The camera on our crawler pans by 170° each way and tugs at its cable. Something must hold that cable on the lid, just before its plug, so that the plug feels none of it.

Take the lid's flat top as z = 0 and the point where the cable crosses as the centre. The cable is 6 mm thick and lies in a groove 8 mm wide. Along the cable the groove's floor is an arc of 39 mm radius, 5 mm deep at the centre and running out in the lid's top 19 mm to each side. So the cable stands 1 mm proud at the centre; it should be squeezed by that much there. On either side of it, 14.5 mm from the centre, the lid has an M4 threaded insert 8 mm deep. Two knurled thumb screws go in there, with a 9 mm thread and an 8 mm shoulder, so the cable can be freed without tools.

It sits outside, in splashing water and milk residue. 40 a year.

The groove already sets the squeeze, so the clamp can be a flat plate. Screwed down on the lid, it presses the cable in by 1 mm near the middle and by 1.6 mm at the plate's long edges, where the groove's floor has risen by 0.6 mm, however hard the thumb screws are turned. That makes it a laser-cut blank with no bends, in 3 mm 6061, tumbled to take off the sharp edges beside the cable and then anodised against the wet.

It measures 14 × 45 mm. The width gives the 8 mm shoulders of the screws a full seat with 3 mm to spare on each side, and the length leaves 8 mm beyond each screw's centre. The holes are 4.5 mm, 29 mm apart. With 3 mm of plate under the shoulder, 6 mm of thread is left for the insert.

The corners have a radius of 2.5 mm, and a 12 × 4 mm slot lies lengthwise in the middle.

CAD program (OpenSCAD, mm):

```openscad
// Cable clamp.

$fn = 96;

LEFT = -1;
RIGHT = 1;
SIDES = [LEFT, RIGHT];
CLEAR = 4.5;  // M4 clearance hole
CLAMP = [14, 45, 3];
CLAMP_SPAN = 29;

width = CLAMP[0];
length = CLAMP[1];
thick = CLAMP[2];
corner = 2.5;
slot_length = 12;
slot_width = 4;

module rounded_rectangle(size, r) {
    offset(r = r)
        square([size[0] - 2 * r, size[1] - 2 * r], center = true);
}

// Slot along y
module slot(overall, w) {
    hull()
        for (side = SIDES)
            translate([0, side * (overall - w) / 2])
                circle(d = w);
}

linear_extrude(height = thick)
    difference() {
        rounded_rectangle([width, length], corner);
        slot(slot_length, slot_width);
        for (side = SIDES)
            translate([0, side * CLAMP_SPAN / 2])
                circle(d = CLEAR);
    }
```
